A robot's bumper is mounted on sprung rods. On one rod, a pair of these parts ties the bumper's beam to the rod by an upright pin, about which the bumper swings up to 9 degrees each way. One sits above the rod and one below. From the pin's axis:

- Pin: 6 mm in diameter.
- Rod: 20 mm in diameter, between the two parts, which stand 21 mm apart.
- Beam, ahead: a 3 mm stainless web that leans slightly. Its front face is 15.0 mm ahead at the upper part and 16.3 mm at the lower. The bumper's shell lies against that face, so nothing may stand out of it.
- Behind: a 30 mm washer on the rod, 11 mm from the pin. Keep clear of it through the whole swing.
- Load: at worst 1,000 N along the rod, shared by the pair.

Wet surroundings. 600 a year.

This is a flat lug, laser-cut from 4 mm stainless 304 and tumbled, since it is welded to a stainless beam and stays uncoated.

Its front end passes into a slot in the web and is welded from the front, where the bead can be ground flush. The end lies 14.7 mm ahead of the pin. That is just behind the web's front face at the upper place and still inside the web at the lower, so one shape serves both.

The lug is 26 mm wide for a long weld. It reaches 8 mm behind the pin, with its corners rounded at 8 mm. Swung by 9 degrees, it then comes no nearer than about 2 mm to the washer.

The pin has a 6.3 mm hole. Half the worst load presses its edge with 500 / (6 × 4) = 21 MPa, which is low for this steel.

The part in FreeCAD (millimetres):

```python
"""Bumper lug."""

import FreeCAD as App
import Part
from FreeCAD import Vector

BUMPER_LUG = (26, 14.7, 8)
PLATE_T = 4
CLEVIS_HOLE = 6.3


def bore(shape, d, z0, z1, at=(0, 0)):
    return shape.cut(Part.makeCylinder(d / 2, z1 - z0, Vector(*at, z0)))


width, ahead, past = BUMPER_LUG
lug = Part.makeBox(width, ahead + past, PLATE_T, Vector(-width / 2, -ahead, 0))
corners = [
    e for e in lug.Edges
    if abs(e.CenterOfMass.y - past) < 1e-3 and abs(e.CenterOfMass.z - PLATE_T / 2) < 1e-3
]
lug = lug.makeFillet(past, corners)
lug = bore(lug, CLEVIS_HOLE, 0, PLATE_T)

result = lug
Part.show(result)
```
